Close the rear end of a worm reducer. The cap holds the worm's rear bearing in place and seals the shaft, which carries on through it to a handwheel.

Distances are from the case's rear face. The bearing sits in a 40 mm bore with its outer face 10 mm inside; only its outer ring, 32.6 mm inside, may be touched. A steel shim under the cap, nominally 1 mm and ground between 0.6 and 1.4 mm, sets the worm's end play. The case has four M4 threads on a 49 mm circle, on a round face of 58 mm.

The shaft is 17 mm, turns at 1,750 rpm and takes a 17 × 30 × 7 mm lip seal. The handwheel's 24 mm hub starts 13 mm out, and its 56 mm rim 25 mm out. The worm runs submerged in oil and, in one direction of running, pushes rearward with up to 1,240 N. 400 a year.

The bearing's outer ring leans on this cap, so it needs a spigot of the right length as well as a cover. It is turned from 6061 bar, spigot side first, and drilled in a jig.

With the 1 mm shim the flange seats 1 mm outside the case, so an 11 mm spigot just reaches the bearing. Its end is recessed 2 mm deep and 34 mm wide, so it presses only on the outer ring and stays off the turning parts.

The spigot is 39.97 mm in the 40 mm bore. That slides in by hand and centres the cap, and with it the seal, on the bore. A steel shim doesn't seal oil, so an O-ring in the spigot does.

The flange is 7 mm thick, the seal's full width, which brings the seal flush with the outside. Four M4 screws share the thrust at 1,240 / 4 = 310 N each. Their heads end 12 mm from the case, clear of the handwheel's rim.

The part in build123d (millimetres):

```python
"""Worm cap. Its spigot is shimmed to take up the end play of the worm's bearings, without preload; z = 0 is the flange's seat."""

from build123d import *

M4, M5, M6, M8 = (4, 0.7), (5, 0.8), (6, 1), (8, 1.25)
CLEARANCE = {M4: 4.5, M5: 5.5, M6: 6.6, M8: 9}
EDGE = 0.5
SLIP = 0.03
SHIM = 1  # the nominal thickness: each shim is ground to what its stack measures, from 0.6 to 1.4
WORM_BEARING = (17, 40, 12)
WORM_SEAL = (17, 30, 7)
SHOULDER = 3  # behind an outer ring or a seal
GROOVE_W = 2.8
GROOVE_DEPTH = 1.6
BARREL_R = 29
BARREL_END = 57
WORM_REAR_SEAT = 47
CAP_T = 7
CAP_CIRCLE = 49
CAP_GROOVE = -4.5


def outline(points):
    """A flat face through the points, facing up."""
    face = Face(Wire.make_polygon(points))
    return face if face.normal_at().Z > 0 else Face(Wire.make_polygon(points[::-1]))


def half_section(*points):
    """The section (radius, z) of a piece that is round about z."""
    return Plane.XZ * outline(points)


def ring_groove(bore, z):
    """The section of an O-ring's groove about z, in the spigot for that bore."""
    return Plane.XZ * Pos(bore / 2, z) * outline([(side * GROOVE_DEPTH, end * GROOVE_W / 2) for side, end in ((-1, -1), (1, -1), (1, 1), (-1, 1))])


spigot, reach, seal = (WORM_BEARING[1] - SLIP) / 2, WORM_REAR_SEAT - BARREL_END - SHIM, WORM_SEAL[1] / 2
with BuildPart() as cap:
    revolve(half_section((seal + 2, reach), (spigot - EDGE, reach), (spigot, reach + EDGE), (spigot, 0), (BARREL_R, 0), (BARREL_R, CAP_T - EDGE), (BARREL_R - EDGE, CAP_T),
                         (seal + EDGE, CAP_T), (seal, CAP_T - EDGE), (seal, CAP_T - WORM_SEAL[2]), (seal - SHOULDER, CAP_T - WORM_SEAL[2]),
                         (seal - SHOULDER, reach + 2), (seal + 2, reach + 2)))
    revolve(ring_groove(WORM_BEARING[1], CAP_GROOVE), mode=Mode.SUBTRACT)
    with PolarLocations(CAP_CIRCLE / 2, 4, 45):
        Hole(CLEARANCE[M4] / 2)

result = cap.part
```
